- Job: takes the drive from a servo motor's pinion at 4:1 and passes it to a small steel pinion on its own axis.
- Motor pinion: brass, 12 teeth, module 0.3, 20°, profile shift +0.3, 2.2 long, 9.0 mm from this axis. The motor is bonded in place, and its axis may sit up to 0.09 mm off.
- Steel pinion: knurled shank 3.615 diameter, 1.35 long, ending at a shoulder. The shank's free end runs on a thrust face and must stand proud of this wheel.
- Fixed neighbours at the same height: a 5.9 post 10.8 mm from the axis, and on the motor side a wall edge 7.87 mm away.
- Load: 4.6 N at the teeth in a stall, about 5,400 rpm, reversing constantly, so low inertia counts.
- Greased, -20 to 60 °C.
- Quantity: 20,000 a year.

4:1 from 12 teeth gives 48. With a shift of -0.3 against the pinion's +0.3, the pair closes on exactly 9.0 mm. The negative shift also trims the tip circle to 14.82 mm, and the cut described below to 14.74, which clears the post and the wall edge by at least 0.48.

This wheel turns fast and reverses often, so it is aluminium. 7075 is strong enough at 1.2 mm wide: 4.6 / (1.2 x 0.3 x 0.35) is about 37 MPa at the root. It is turned and hobbed from bar, then hard anodised, because bare aluminium teeth would wear.

Each tooth is thinned by 0.04. With the pinion thinned alike, the mesh has 0.08 of backlash, so its flanks tolerate centres 0.08 / (2 tan 20°) = 0.11 mm too close, more than the motor's 0.09. Tips of standard height do not: they clear the roots by only 0.25 x 0.3 = 0.075 mm, so a motor 0.09 too close makes the teeth bottom by 0.015. The tip circle is therefore cut down from 14.82 to 14.74 mm and the root circle from 13.47 to 13.36, which leaves 0.115 at the pinion's roots and 0.13 at its tips. With the motor 0.09 too far away instead, the contact ratio is still 1.1.

The bore is 3.6, a 0.015 press on the knurl, with both edges chamfered 0.15 to start it. At 1.2 wide against the shoulder, it leaves 0.15 of shank proud.

The model, in FreeCAD:

```python
"""First wheel."""

import math
import FreeCAD as App
import Part
from FreeCAD import Vector

STAGES = {1: (0.3, 12, 48, 1.2), 2: (0.3, 15, 45, 1.4), 3: (0.4, 13, 32, 2.0), 4: (0.4, 14, 40, 3.5)}
PRESSURE_ANGLE, SHIFT = 20, 0.3
BACKLASH = {1: 0.04, 2: 0.015, 3: 0.01, 4: 0.01}  # off the thickness of each tooth
TIP_CUT, ROOT_CUT = 0.04, 0.055  # off the standard radii, so that the teeth don't bottom with the motor 0.09 too close
EDGE = 0.15
SHANK_D = {1: 3.6, 2: 4, 3: 4.4}


def tip_d(gear):
    module, teeth, shift, _ = gear
    return module * (teeth + 2 + 2 * shift) - 2 * TIP_CUT


def wheel_of(stage):
    return STAGES[stage][0], STAGES[stage][2], -SHIFT, BACKLASH[stage]


def tooth_gaps(gear):
    """The spaces between involute teeth; a tooth points along +X."""
    module, teeth, shift, backlash = gear
    a = math.radians(PRESSURE_ANGLE)
    pitch = module * teeth / 2
    base, root, tip = pitch * math.cos(a), pitch - module * (1.25 - shift) - ROOT_CUT, tip_d(gear) / 2
    if shift < 0:
        root = pitch - module * (1.25 - shift) - ROOT_CUT
    thickness = module * (math.pi / 2 + 2 * shift * math.tan(a)) - backlash
    start, end = max(base, root), tip + 0.1 * module

    def flank(r, side):
        roll = math.acos(min(base / r, 1))
        half_tooth = thickness / (2 * pitch) + math.tan(a) - a - math.tan(roll) + roll
        turn = math.pi / teeth + side * (math.pi / teeth - half_tooth)
        return Vector(r * math.cos(turn), r * math.sin(turn), 0)

    def flank_arc(side):
        return Part.Arc(flank(start, side), flank((start + end) / 2, side), flank(end, side)).toShape()

    outside = Part.makePolygon([flank(end, 1), flank(end, 1) * 1.05, flank(end, -1) * 1.05, flank(end, -1)])
    corners = [flank(root, -1), flank(root, 1)]
    if root < base:
        corners = [flank(start, -1)] + corners + [flank(start, 1)]
    bottom = Part.makePolygon(corners)
    gap = Part.Face(Part.Wire([flank_arc(1)] + outside.Edges + [flank_arc(-1)] + bottom.Edges))
    return [gap.rotated(Vector(0, 0, 0), Vector(0, 0, 1), 360 * i / teeth) for i in range(teeth)]


teeth = wheel_of(1)
bore = SHANK_D[1]
width = STAGES[1][3]

# The seam of the blank lies in a gap, so that each tooth tip is one face
blank = Part.makeCylinder(tip_d(teeth) / 2, width).rotated(Vector(0, 0, 0), Vector(0, 0, 1), 180 / teeth[1])
part = blank.cut(Part.makeCylinder(bore / 2, width + 2, Vector(0, 0, -1)))
bore_edges = [e for e in part.Edges if isinstance(e.Curve, Part.Circle) and e.Curve.Radius < bore / 2 + 0.01]
part = part.makeChamfer(EDGE, bore_edges)
part = part.cut([gap.extrude(Vector(0, 0, width)) for gap in tooth_gaps(teeth)])

result = part
Part.show(result)
```
